Wires in fine-stranded PTFE insulation, a bundle 8.6 mm thick, run through a hollow steel shaft in a robot joint and twist by up to 175° each way, thousands of times a day. The shaft's bore is 22 mm across and 163.5 mm long, and is made up of three steel pieces, with a gap of 4.5 mm between the first two.

Measured from the front end of that bore, a rubber grip sits right before 0 and must not be pushed. At the rear the steel ends at 163.5 mm with a turned edge, and the next fixed part begins at 165.5. The wires must touch neither steel, edge nor joint. Whatever protects them turns with the shaft and has to stay in place. 200 a year.

A plain plastic tube covers the joints and the rear edge at once. Rounding the steel edges would still leave the wires rubbing across two joints. PA6 is smooth, wears well and can be glued to the steel, which PTFE tube can't without etching. It comes as extruded tube and only needs cutting to length.

The outside is 21.9 mm, so the liner slides into the 22 mm bore with 0.1 mm left for glue. The wall is 0.5 mm. It carries no load, and this leaves a bore of 20.9 mm, more than twice the bundle, in which the wires can twist freely.

The length is 164.5 mm. The liner starts at the rubber grip and stands 1 mm out of the steel at the rear, so the wires bend over plastic there, with 1 mm left to the fixed part.

The part in CadQuery (millimetres):

```python
"""Large cable liner."""

import cadquery as cq


class JointSize:
    """One size of joint. z runs from the housing's output face (0) to the cap; the branch points along +X."""

    def __init__(self, gear_w, cup_depth, cross_w, seal_w, front, rear, collar, shoulder,
                 stack, overhang, tube_d, tube_wall, brake_w):
        self.tube_d = tube_d
        self.tube_wall = tube_wall
        self.cup_z = cross_w + 1
        self.spline_z = self.cup_z + cup_depth
        self.plate_z = self.spline_z + gear_w
        self.front_z = self.plate_z + seal_w + 1 + SPRING_ROOM
        self.stack_z = self.front_z + front[2] + collar
        self.back_z = self.stack_z + stack + overhang + 1
        self.rear_z = self.back_z + shoulder
        self.brake_z = self.rear_z + rear[2]
        self.ring_z = self.brake_z + brake_w + 0.5
        self.output_ring_z = self.ring_z + CODE_T + 1
        self.reader_z = self.output_ring_z + CODE_T + 0.5


GRIP_W = 6
LINER_WALL = 0.5
BUSH_L = 3
SPRING_ROOM = 1
CODE_T = 3.5
LARGE = JointSize(
    gear_w=19, cup_depth=31, cross_w=22,
    seal_w=4, front=(45, 55, 6), rear=(40, 52, 7), collar=2, shoulder=1,
    stack=36, overhang=5, tube_d=25, tube_wall=1.5, brake_w=20)


def liner_size(j):
    """Lines output flange, clamp and cable tube, and stands out of the tube's end: the twisting wires touch no steel."""
    return j.tube_d - 2 * j.tube_wall - 0.1, LINER_WALL, j.reader_z + BUSH_L + 1.5 - GRIP_W


def make_tube(d, wall, length):
    return cq.Workplane("XY").circle(d / 2).circle(d / 2 - wall).extrude(length)


result = make_tube(*liner_size(LARGE))
```
